- Links the shoulder of a toy robot to its forearm. Datum: middle of the shoulder, x outward, y backward, z up along the arm, mm.
- Shoulder side: a collar 11 across faces it at x −3.25. From the collar comes a tongue 2.6 thick with a round end of R1.7, centred at z 3.3 and drilled 1.5 along y. Its flanks widen evenly from 3.4 apart at the hole to 3.63 at the collar. The arm spreads about that hole from 0 to 80° and must stop at both ends.
- The pin for the hole is a coiled spring pin, 1.5 × 8. It shouldn't show from the front.
- Elbow side: the forearm's split socket closes on a 6 ball centred at z −11.9. It leaves room for a 4.2 stem, which swings 60° either way.
- Load: 70 N pull along the arm, and falls.
- Black. 200,000 a year.

A thin stem and a pin in short holes need a strong plastic, so I mould the arm in glass-filled nylon. At 70 N the 4.2 mm stem carries 70 / 13.9 = 5 MPa.

The shoulder is a barrel 12.4 across and 5.8 wide. A slot 2.8 wide takes the tongue with 0.1 mm on each side, and the slot's ends meet the tongue's flanks at 0 and 80°, so the stops need no extra part.

The pin's hole is open at the back and blind in front, 3.6 mm ahead of the tongue's middle. The 8 mm pin then sits below the surface behind and is hidden in front. It bears on 5.2 mm of barrel: 70 / (1.5 × 5.2) = 9 MPa.

Thick nylon sinks as it cools, so the barrel is cored from the collar's side and the ball has a 2.2 mm recess in each flank.

The model, in CadQuery:

```python
"""Left upper arm."""

import math
import cadquery as cq

FRONT = "XZ"
SIDE = "YZ"
DRAFT = 1
GAP = 0.1
BARREL_R, BARREL_W, BARREL_EDGE = 6.2, 5.8, 2.1
BARREL_BOSS_D, BARREL_BOSS_X, BARREL_DISH_D, BARREL_DISH_X = 7.4, 4.2, 5.2, 3.2
SPREAD = 80
SPREAD_Z = 3.3
TONGUE_T = 2.6
EYE_R = 1.7
SHOULDER_PIN_D = 1.5
SHOULDER_PIN_END = 3.6
ARM_ROOT_D, ARM_ROOT_L, ARM_STEM_D, ARM_BALL_D, UPPER_ARM_L = 5.6, 6.9, 4.2, 6, 11.9
BALL_CORE_D, BALL_CORE_DEEP = 2.2, 1.4  # the elbow ball is cored from both sides
BARREL_SEAM_W, BARREL_SEAM_DEEP = 0.3, 0.1


def tan(degrees):
    return math.tan(math.radians(degrees))


def post(d, start, end, taper, z=0):
    """A round boss or hole along X: d across at start, widening by the angle taper toward end."""
    length = abs(end - start)
    way = cq.Vector(math.copysign(1, end - start), 0, 0)
    return cq.Workplane(obj=cq.Solid.makeCone(d / 2, d / 2 + tan(taper) * length, length, cq.Vector(start, 0, z), way))


def tongue_slot():
    """Its ends meet the tongue's flanks, and stop the spread"""
    r = EYE_R + GAP + 0.03
    c, s = math.cos(math.radians(SPREAD)), math.sin(math.radians(SPREAD))
    top = r * c + BARREL_R * s
    return (
        cq.Workplane(FRONT, origin=(0, 0, SPREAD_Z))
        .moveTo(-BARREL_R, -r)
        .lineTo(0, -r)
        .tangentArcPoint((r * s, r * c), relative=False)
        .lineTo(r * s - BARREL_R * c, top)
        .lineTo(-BARREL_R, top)
        .close()
        .extrude(TONGUE_T / 2 + GAP, both=True)
    )


def barrel_pocket():
    """The barrel is cored out behind the collar"""
    r = BARREL_R - BARREL_EDGE - 0.3
    top = SPREAD_Z - EYE_R - 1
    half = math.sqrt(r**2 - top**2)
    shape = (
        cq.Sketch()
        .arc((-half, top), (0, -r), (half, top))
        .segment((half, top), (-half, top))
        .assemble()
        .vertices()
        .fillet(0.8)
    )
    return (
        cq.Workplane(SIDE, origin=(-BARREL_W / 2, 0, 0))
        .placeSketch(shape)
        .extrude(BARREL_W - 1.6, taper=2 * DRAFT)
    )


def pin_hole():
    """Open at the back of the barrel, which is one piece"""
    return (
        cq.Workplane(FRONT, origin=(0, -SHOULDER_PIN_END, SPREAD_Z))
        .circle(SHOULDER_PIN_D / 2)
        .extrude(-(SHOULDER_PIN_END + BARREL_R + 1))
    )


barrel = (
    cq.Workplane("XY")
    .moveTo(-BARREL_W / 2, 0)
    .lineTo(-BARREL_W / 2, BARREL_R - BARREL_EDGE)
    .tangentArcPoint((-BARREL_W / 2 + BARREL_EDGE, BARREL_R), relative=False)
    .lineTo(-BARREL_SEAM_W / 2, BARREL_R)
    .lineTo(0, BARREL_R - BARREL_SEAM_DEEP)
    .lineTo(BARREL_SEAM_W / 2, BARREL_R)
    .lineTo(BARREL_W / 2 - BARREL_EDGE, BARREL_R)
    .tangentArcPoint((BARREL_W / 2, BARREL_R - BARREL_EDGE), relative=False)
    .lineTo(BARREL_W / 2, 0)
    .close()
    .revolve(360, (0, 0, 0), (1, 0, 0))
)
boss = post(BARREL_BOSS_D, BARREL_BOSS_X, 2, 4).faces(">X").edges().fillet(0.4)
stem = (
    cq.Workplane(FRONT)
    .polyline([
        (0, -4),
        (ARM_ROOT_D / 2, -4),
        (ARM_ROOT_D / 2, -ARM_ROOT_L + 0.6),
        (ARM_STEM_D / 2, -ARM_ROOT_L),
        (ARM_STEM_D / 2, -UPPER_ARM_L),
        (0, -UPPER_ARM_L),
    ])
    .close()
    .revolve(360, (0, 0, 0), (0, 1, 0))
)
ball = cq.Workplane("XY", origin=(0, 0, -UPPER_ARM_L)).sphere(ARM_BALL_D / 2, direct=(1, 0, 0))

arm = barrel.union(boss).union(stem).union(ball)
arm = arm.cut(post(BARREL_DISH_D, BARREL_DISH_X, BARREL_BOSS_X, 5))
arm = arm.cut(tongue_slot()).cut(barrel_pocket()).cut(pin_hole())
for s in (1, -1):
    arm = arm.cut(post(BALL_CORE_D, s * ARM_BALL_D / 2, s * (ARM_BALL_D / 2 - BALL_CORE_DEEP), -5, -UPPER_ARM_L))

result = arm
```
